Please draw the horizontal trim board over an open hotel wardrobe. Guests see it from the room, so it must match the white boards around it.

All heights are from the floor. Two vertical trim boards, 12 mm thick, stand left and right with their inner edges 1,322 mm apart; they end at 2,280. The wardrobe's top board shows an 18 mm front edge from 2,101 to 2,119, and 6 mm of it should stay visible, as at the sides. Behind your part, a wooden crosspiece offers a flat face from 2,119 to 2,182 for fixing. The masonry recess ends at 2,200, and the plaster above it is ragged for up to 50 mm.

The board carries only itself. Output is 300 a year, and fitters put it up on site, in a finished room.

Its outline follows from what it must hide. The lower edge sits at 2,107 mm, 6 mm above the top board's underside. The upper edge lines up with the vertical trim at 2,280 mm. That makes 173 mm, and covers 80 mm of wall where 50 is ragged. The length is 1,322 mm, to fit between the verticals.

I use 12 mm moisture-resistant MDF, flush with the neighbouring trim, routed, sanded and lacquered white. Melamine-faced board would show raw edges here; lacquer covers face and edges alike.

All four front edges have a 1 mm chamfer. It keeps the lacquer from chipping at a sharp corner, and at the butt joints it makes a fine groove that hides a small step. There are no holes. The board is glued to the crosspiece and pinned through its face, and the pin heads are filled on site.

The part in CadQuery (millimetres):

```python
"""Header. z = 0 is its lower edge, 2,107 mm above the floor; its front looks to -Y."""

import cadquery as cq

WIDTH = 1310
HEIGHT = 2020
T = 18  # thickness of the wardrobe's own boards
BASE_H = 63
FLOOR = BASE_H + T
TRIM_T = 12
TRIM_EASE = 1
REVEAL = 6
TRIM_TOP = 2280
OPENING = WIDTH + 2 * REVEAL
HEADER_H = TRIM_TOP - FLOOR - HEIGHT - REVEAL
width = OPENING
height = HEADER_H

result = (
    cq.Workplane("XY")
    .box(width, TRIM_T, height, centered=(True, True, False))
    .faces("<Y")
    .edges()
    .chamfer(TRIM_EASE)
)
```
